Inside a micro servo, a small brushed motor drives the first wheel of a reduction train. This part is the gear on the motor's shaft. Heights are from the motor's front face.

- Shaft: 1.0 mm, ending at 2.0 mm. A knurl of 1.08 mm runs from 0.7 to 1.8 mm.
- The motor's fixed boss reaches 0.5 mm and must not be rubbed.
- Driven wheel: 27 teeth, module 0.3, 20 degrees, shifted inward by 0.5 module. Its axis is 5.25 mm away and its teeth lie between 0.65 and 1.45 mm.
- Another wheel passes overhead at 2.75 mm.
- Torque 2.7 mN m at stall; 18,000 rpm; greased.
- Needed: 30,000 a year.

A centre distance of 5.25 mm at module 0.3 means 35 teeth in all, so this gear has eight. So few would be undercut, and an outward shift of 0.5 module all but cures that while matching the wheel's inward shift. The tips are cut back to 3.2 mm to leave a land.

The load is only 2.7 mN m / 1.2 mm = 2.3 N, so free-cutting brass is enough. It is also soft enough for the shaft's knurl to bite into a plain 1.0 mm bore. That leaves 0.475 mm of brass under the tooth roots.

The gear is 1.25 mm long. Set 0.1 mm above the motor's boss, it covers the whole knurl and overlaps the wheel's teeth on both sides. It is turned from rod, hobbed and tumbled.

The part in FreeCAD (millimetres):

```python
"""Motor pinion. Its lower end is at z = 0, which is 0.6 above the motor's front face."""

import math
import FreeCAD as App
import Part
from FreeCAD import Vector

MODULE = 0.3
PINION_TEETH = 8
PRESSURE_ANGLE = 20
SHIFT = 0.5  # outward on pinions, against undercut; inward on wheels
BACKLASH = 0.01  # off each gear's teeth
PINION_TIP_D = 3.2  # shortened, to leave a land
MOTOR_SHAFT_D = 1.0
MOTOR_PINION_W = 1.25


def polar(radius, angle):
    return Vector(radius * math.cos(angle), radius * math.sin(angle), 0)


def gear_outline(teeth, shift, tip_d):
    """Involute teeth, the first one centred on +X."""
    alpha = math.radians(PRESSURE_ANGLE)
    pitch_r, tip_r = MODULE * teeth / 2, tip_d / 2
    base_r, root_r = pitch_r * math.cos(alpha), pitch_r - MODULE * (1.25 - shift)
    thickness = MODULE * (math.pi / 2 + 2 * shift * math.tan(alpha)) - BACKLASH

    def half_angle(r):
        roll = math.acos(min(base_r / r, 1))
        return thickness / (2 * pitch_r) + math.tan(alpha) - alpha - math.tan(roll) + roll

    start_r = max(base_r, root_r + 0.2 * MODULE)
    radii = (start_r, (start_r + tip_r) / 2, tip_r)
    foot_angle = half_angle(start_r)
    step = 2 * math.pi / teeth
    edges = []
    for i in range(teeth):
        middle = i * step
        flank = [polar(r, middle + half_angle(r)) for r in radii]
        other = [polar(r, middle - half_angle(r)) for r in radii]
        foot = polar(root_r, middle + foot_angle)
        other_foot = polar(root_r, middle - foot_angle)
        next_foot = polar(root_r, middle + step - foot_angle)
        edges += [
            Part.LineSegment(other_foot, other[0]).toShape(),
            Part.Arc(*other).toShape(),
            Part.Arc(other[2], polar(tip_r, middle), flank[2]).toShape(),
            Part.Arc(flank[2], flank[1], flank[0]).toShape(),
            Part.LineSegment(flank[0], foot).toShape(),
            Part.Arc(foot, polar(root_r, middle + step / 2), next_foot).toShape(),
        ]
    return Part.Face(Part.Wire(edges))


pinion = gear_outline(PINION_TEETH, SHIFT, PINION_TIP_D).extrude(Vector(0, 0, MOTOR_PINION_W))
pinion = pinion.cut(Part.makeCylinder(MOTOR_SHAFT_D / 2, MOTOR_PINION_W))

result = pinion
Part.show(result)
```
